Your part joins a tank door's cover to its arm, and lets the cover turn, tip on edge and slide aside.

Datum is the journal's axis. The journal, on the arm, is 15.8 mm in diameter, with 94 mm between its stops; the block needs 54 mm of travel along it. The cover's stud, 20 mm in diameter, crosses at right angles, 21 mm to one side. The stud has a foot with a 26 mm seat, on which the block rests 17.5 mm below the datum. A clamp bar passes 40 mm above the datum.

The stud must turn and slide freely, and rock at least 5 degrees along the journal, so that the cover can seat flat. Across the journal it should not rock noticeably. Load: 100 N, by hand, wet. 2,000 a year.

Travel sets the length along the journal: 94 - 54 = 40 mm. The rest follows from two crossed bores in one solid piece of 304 flat bar, 55 x 40 x 35 mm. With the journal at mid-height, the underside falls on the stud's seat and the top stays over 22 mm below the clamp bar.

The bores are 16 mm for the journal and 21 mm for the stud. With axes 21 mm apart, 2.5 mm of wall remains between them, which is enough for 100 N.

A plain 35 mm long bore would hold the stud nearly upright. So only the top 5 mm is round. Below it the hole opens into a slot 30 mm long and 21 mm wide, along the journal. The stud can rock 8 degrees that way and hardly at all across it. Bore and slot are milled in one set-up, and the bore edges are broken by 0.3 mm.

The part in CadQuery (millimetres):

```python
"""Swivel block. The origin lies on the stud's axis, level with the journal's axis, which runs along X at Y = 21; Z points up, to the clamp bar."""

import cadquery as cq

ARM_Y = 21
BLOCK_W, BLOCK_L, BLOCK_H, BLOCK_FRONT, JOURNAL_BORE, STUD_BORE, BORE_CHAMFER = 40, 55, 35, 18, 16, 21, 0.3
BORE_L, SLOT_L = 5, 30  # under a short bore a slot lets the stud rock 8 degrees along the arm, so that the cover seats flat wherever the arm stands

block = (
    cq.Workplane("XY", origin=(0, BLOCK_L / 2 - BLOCK_FRONT, 0))
    .box(BLOCK_W, BLOCK_L, BLOCK_H)
    .faces(">Z").workplane(origin=(0, 0, 0))
    .hole(STUD_BORE)
    .faces(">X").workplane(origin=(0, ARM_Y, 0))
    .hole(JOURNAL_BORE)
    .faces("<Z").workplane(origin=(0, 0, 0))
    .slot2D(SLOT_L, STUD_BORE)
    .cutBlind(-(BLOCK_H - BORE_L))
    .faces(">Z or <X or >X").edges("%CIRCLE")
    .chamfer(BORE_CHAMFER)
)

result = block
```
